Close the lower end of a freezer door, a steel pan that is filled with liquid foam.

Datum: middle of the pan's lower edge, at its front face. The pan measures 616 × 46 mm outside, in 0.8 mm sheet, with front corners of R15. Below it, a steel stop plate's top lies 11 mm down and a stiffener's underside 8.5 mm down. Two M6 screws join them through the part, 202 and 262 mm right and 30 mm back. At full swing each takes 150 N × 611 mm / 60 mm = 1.5 kN sideways, which must stay in the steel.

The hinge axis is 288 mm right and 22 mm back; its 14 mm bush stands 6 mm above the plate. Three 2.9 mm tapping screws hold the gasket's profile from the rear, at -230, 0 and 230 mm, 3 mm down.

The door is wiped with detergent or 70% ethanol. 3,000 a year.

This end needs rounded corners, a bush seat and screw pads, which folded sheet can't give in one piece. The cap is therefore injection moulded in ABS, to which the foam bonds. Ethanol is to be tested.

Outside it continues the pan's outline for 11 mm. A spigot reaches 6 mm into the pan with 0.5 mm of play a side, enough for the tolerances of a folded and coated pan, and holds the cap in line until the foam sets.

The floor is 2.5 mm thick and fills the space between stop plate and stiffener. Its 6.6 mm holes leave 0.3 mm round the M6 screws, so their sideways load doesn't bear on the plastic.

Round the hinge axis a boss with 2 mm walls has a bore of 13.95 mm, which grips the upper part of the bush. Three pads thicken the rear wall from about 2.4 to 6 mm, so that the tapping screws find enough thread. A slide in the mould forms their holes. The outer walls, the spigot and the pads have 1° of draft.

The part in CadQuery (millimetres):

```python
"""Bottom cap. z = 0 is the pan's lower edge, and y = 0 lies 58 mm behind the brief's datum.
It is drawn floor up, and mirrored at the end."""

import cadquery as cq

THIN = 0.8
WALL, DRAFT = 2.5, 1  # mouldings
SEAM = 0.2  # the cap's rear face lies this far inside the pan's
SMALL_PILOT = 2.3
CLEAR_M6 = 6.6
HALF = 308
NOSE = 58
CORNER = 15  # upright front corners
DOOR_H, DOOR_BACK, CAP_H, SPIGOT, CAP_PLAY = 1402, -12, 11, 6, 0.5
GASKET_H = 1352
RETAINER_OUT = 17
RAIL_FIXINGS = (-230, 0, 230)
HINGE = (288, -36)
PIN_L = 12
BUSH_D = 14

STOP_SCREWS = [(x, -28) for x in (202, 262)]


def nose(inset, back, r):
    """The cap's plan, drawn in by inset, with its rear edge at y = back."""
    x, y = HALF - inset, inset - NOSE
    return (
        cq.Sketch()
        .polygon([(-x, y), (x, y), (x, back), (-x, back), (-x, y)])
        .vertices("<Y")
        .fillet(CORNER - inset)
        .reset()
        .vertices(">Y")
        .fillet(r)
        .reset()
    )


def cap_room():
    return (
        cq.Workplane("XY", origin=(0, 0, -SPIGOT))
        .placeSketch(nose(WALL, DOOR_BACK - WALL, 3))
        .extrude(SPIGOT + CAP_H - WALL, taper=DRAFT)
        .faces(">Z")
        .edges()
        .fillet(WALL / 2)
    )


CAP_HOLES_Z = GASKET_H / 2 + RETAINER_OUT - DOOR_H / 2 + CAP_H


def cap_pad(x):
    outline = cq.Sketch().rect(5.9, 5).vertices().fillet(1).reset()
    top = cq.Plane(origin=(x, DOOR_BACK - 4, CAP_H - 1), xDir=(1, 0, 0), normal=(0, 0, -1))
    return cq.Workplane(top).placeSketch(outline).extrude(CAP_H, taper=DRAFT)


def hinge_boss(boss, deep):
    """Revolves an outline in (r, z)."""
    outline = (
        cq.Sketch()
        .polygon([
            (0, -1),
            (0, -deep - 2),
            (boss, -deep - 2),
            (boss + 0.3, -WALL),
            (boss + 2, -WALL),
            (boss + 2, -1),
            (0, -1),
        ])
        .vertices(cq.selectors.NearestToPointSelector((boss + 0.3, -WALL, 0)))
        .fillet(WALL / 2)
        .reset()
    )
    return (
        cq.Workplane("XZ", origin=(*HINGE, CAP_H))
        .placeSketch(outline)
        .revolve(360, (0, 0, 0), (0, 1, 0))
    )


def door_cap():
    """About its seam with the pan, z = 0."""
    inset, deep, boss = THIN + CAP_PLAY, PIN_L + 2, BUSH_D / 2 + 2
    cap = (
        cq.Workplane("XY")
        .placeSketch(nose(0, DOOR_BACK - SEAM, 3))
        .extrude(CAP_H, taper=DRAFT)
        .faces(">Z")
        .edges()
        .fillet(1)
    )
    spigot = (
        cq.Workplane("XY")
        .placeSketch(nose(inset, DOOR_BACK - inset, 2))
        .extrude(SPIGOT, taper=DRAFT)
        .mirror("XY")
    )
    cap = cap.union(spigot).cut(cap_room()).union(hinge_boss(boss, deep))

    # seat of the plain bush 12 x 14, which the pin's collar keeps in
    seat = cq.Workplane("XY", origin=(*HINGE, CAP_H - deep)).circle((BUSH_D - 0.05) / 2).extrude(deep)
    cap = cap.cut(seat)

    for x in RAIL_FIXINGS:  # pads for the retainer's screws
        cap = cap.union(cap_pad(x))
    pilots = (
        cq.Workplane("XZ", origin=(0, DOOR_BACK, CAP_HOLES_Z))
        .pushPoints([(x, 0) for x in RAIL_FIXINGS])
        .circle(SMALL_PILOT / 2)
        .extrude(8)
    )
    return cap.cut(pilots)


stop_holes = (
    cq.Workplane("XY", origin=(0, 0, CAP_H))
    .pushPoints(STOP_SCREWS)
    .circle(CLEAR_M6 / 2)
    .extrude(-4)
)

result = door_cap().cut(stop_holes).mirror("XY")
```
